- Clamps the outer bearing of a track wheel on its axle and keeps mud and stones off the bearing's seal.
- Datum: the outer face of that bearing, a 6205. Its inner ring reaches from 25 to about 33 mm diameter; the outer ring, up to 52 mm, turns with the wheel.
- The axle ends 0.5 mm below the datum, with an M10 thread in its middle.
- The wheel forms a 51.8 mm recess around the bearing, 4 mm deep from its own face. Behind the 15 mm wide bearing, 15.6 mm below the datum, its bore narrows to a 45 mm shoulder.
- Fixed by an M10 x 20 flange screw with a 22.3 mm head.
- If the bearing creeps in its plastic seat, the wheel must still not come off.
- There is 34 mm free outwards.
- Twelve road wheels and two idlers: 2,800 a year.

The cap must press on a ring that stands still and cover one that turns, so it has two steps. A 32 mm boss, 2 mm high, bears on the inner ring alone. Behind it a 48 mm flange, 4 mm thick, stands 2 mm clear of the outer ring.

Half of the flange's thickness sits in the wheel's recess with 1.9 mm all round, so mud meets a narrow, turned-in gap before it reaches the seal. If the bearing creeps in its seat, the wheel moves out by 0.6 mm until its shoulder meets the outer ring. The balls hold that ring to the inner one, which the cap clamps, so the wheel stays on. The flange also overlaps the outer ring and catches it if the balls fail.

The axle ends 0.5 mm short, so the screw clamps the rings and not the axle. The 10.5 mm bore passes the M10 screw, which keeps 13.5 mm of thread. All of this is round, so it is turned from S235 and painted.

CAD program (CadQuery, mm):

```python
"""Wheel cap."""

import cadquery as cq

edge = 0.5

part = (
    cq.Workplane("XY")
    .circle(32 / 2)
    .extrude(2)
    .faces(">Z")
    .workplane()
    .circle(48 / 2)
    .extrude(6 - 2)
    .faces(">Z")
    .workplane()
    .hole(10.5)
)

# outside corners chamfered; the inner corner under the rim stays sharp
result = (
    part.edges("%CIRCLE")
    .filter(lambda e: e.Center().z < 1 or e.Center().z > 5 or e.radius() > 20)
    .chamfer(edge)
)
```
